Design the last gear of a small wheel drive, together with the axle that carries the road wheel. Heights are along its axis, from the motor's mounting face.

- Driving pinion: 12 teeth, module 0.6, 20 degrees, profile shift +0.3, axis 18 mm away, teeth from 10.1 to 15.1 mm. The ratio is 4:1.
- On the pinion's axis a 29.6 mm wheel also turns, from 7.1 to 10.1 mm.
- Inner support: a fixed 2 mm steel pin, standing out of a boss at 6.9 mm and ending at 13.5 mm.
- Outer support: a bronze bush, 8 mm bore, from 15.3 to 21.3 mm.
- Road wheel: its socket, 7.8 mm round with flats 6.1 mm apart, runs from 23.4 to 29 mm. A 2.6 mm thread-forming screw holds it from outside.

Peak torque is 0.25 N m, and 10 N acts across the axle at 30 mm. It turns at 72 rpm in grease. 100,000 a year.

Gear and axle in one piece save a joint that would have to carry 0.25 N m. Acetal slides well on steel and bronze, and moulding forms teeth, bores and flats together.

The ratio gives 48 teeth, with a shift of -0.3 to match the pinion at 18 mm. The tooth force is 0.25 N m / 14.4 mm = 17 N. On a 4 mm face, with a form factor of 0.3, that makes about 24 MPa. Between rim and hub I thin the wheel to a 1.8 mm web, so that it cools evenly and stays round.

The inner hub is only 5.6 mm across, because the neighbouring wheel leaves a radius of 3.2 mm there. It bears on the pin through a 2.12 mm bore. The axle is 7.9 mm where it enters the bush, and tapers slightly for draft. Its end has two flats 6 mm apart for the wheel's socket and a pilot hole for the screw. End play is 0.2 mm at boss and bush.

CAD program (CadQuery, mm):

```python
"""Output gear."""

import math
import cadquery as cq

DRAFT = 1
SKIN_DRAFT = 0.6  # degrees, on the axle, its flats and the pilot hole
PILOT_D = 2.05
TRACK = 230
MODULE = 0.6
GEAR_TEETH = 48
SHIFT = 0.3
BACKLASH = 0.1
CASE_X = 85
GEAR_Z = [2.8, 7.1, 11.1]  # underside of each large wheel
OUTPUT_W = 4
PIN_D = 2
AXLE_PIN_L = 14
PIN_Z = -0.5
BUSH_D = 8
WHEEL_AT = TRACK / 2 - CASE_X
KEY_L, KEY_FLATS = 6, 6


def tan(degrees):
    return math.tan(math.radians(degrees))


def polar(r, degrees):
    return (r * math.cos(math.radians(degrees)), r * math.sin(math.radians(degrees)))


def turned(points):
    """A solid of revolution about the z axis, from (radius, z) points."""
    return cq.Workplane("XZ").polyline(points).close().revolve(360, (0, 0, 0), (0, 1, 0))


def involute(teeth, shift, turn=0):
    """A spur gear of 20 degrees pressure angle, with a tooth at the angle turn."""
    pressure, r = math.radians(20), MODULE * teeth / 2
    base, tip, root = r * math.cos(pressure), r + MODULE * (1 + shift), r - MODULE * (1.25 - shift)
    thick = math.pi / 2 + 2 * shift * math.tan(pressure) - BACKLASH / 2 / MODULE
    inv = lambda a: math.tan(a) - a
    half = lambda at: math.degrees(thick / teeth + inv(pressure) - inv(math.acos(min(base / at, 1))))
    low = max(base, root)
    middle = (low + tip) / 2
    gear = cq.Workplane("XY").moveTo(*polar(low, turn - half(low)))
    for k in range(teeth):
        a = turn + 360 * k / teeth
        following = a + 360 / teeth
        gear = (
            gear.threePointArc(polar(middle, a - half(middle)), polar(tip, a - half(tip)))
            .lineTo(*polar(tip, a + half(tip)))
            .threePointArc(polar(middle, a + half(middle)), polar(low, a + half(low)))
        )
        foot = polar(low, following - half(low))
        if base > root:
            gear = gear.threePointArc(polar(root, (a + following) / 2), foot)
        else:
            gear = gear.lineTo(*foot)
    return gear.close()


def gear_wheel(width):
    """The large wheel, thinned to a web between hub and rim."""
    wheel = involute(GEAR_TEETH, -SHIFT, 180 / GEAR_TEETH).extrude(width)
    for z0, z1 in ((0, width / 2 - 0.9), (width / 2 + 0.9, width)):
        wheel = wheel.cut(cq.Workplane("XY", origin=(0, 0, z0)).circle(23 / 2).circle(10 / 2).extrude(z1 - z0))
    return wheel


AXLE_BORE = PIN_Z + AXLE_PIN_L + 0.4 - GEAR_Z[2]


def axle_key(z0, z1):
    """The round end of the axle with its two flats, narrowing towards z1."""
    r, y = (BUSH_D - 0.3) / 2, KEY_FLATS / 2
    x = math.sqrt(r**2 - y**2)
    return (
        cq.Workplane("XY", origin=(0, 0, z0))
        .moveTo(-x, -y)
        .lineTo(x, -y)
        .threePointArc((r, 0), (x, y))
        .lineTo(-x, y)
        .threePointArc((-r, 0), (-x, -y))
        .close()
        .extrude(z1 - z0, taper=SKIN_DRAFT)
    )


def make_output_gear():
    """With the wheel's axle: it runs on a pin at one end and in the bush at the other.

    z = 0 is the underside of the toothed wheel, 11.1 mm from the motor's mounting face; +z points to the road wheel."""
    foot, end = GEAR_Z[1] - GEAR_Z[2], WHEEL_AT - 1 - GEAR_Z[2]
    key_z = end - KEY_L + 0.2
    post_r, axle_r = 5.6 / 2, (BUSH_D - 0.1) / 2
    axle = turned(
        [
            (0, foot),
            (post_r + foot * tan(DRAFT), foot),
            (post_r, 0),
            (post_r, OUTPUT_W),
            (axle_r, OUTPUT_W),
            (axle_r - (key_z - OUTPUT_W) * tan(SKIN_DRAFT), key_z),
            (0, key_z),
        ]
    )
    # The pin's bore, and a drafted hole for the screw to cut its thread in
    pin_r, pilot_r = (PIN_D + 0.12) / 2, (PILOT_D + 0.1) / 2
    bore = turned(
        [
            (0, foot),
            (pin_r, foot),
            (pin_r, AXLE_BORE),
            (pilot_r - (end - AXLE_BORE) * tan(SKIN_DRAFT), AXLE_BORE),
            (pilot_r, end),
            (0, end),
        ]
    )
    return gear_wheel(OUTPUT_W).union(axle).union(axle_key(key_z, end)).cut(bore)


result = make_output_gear()
```
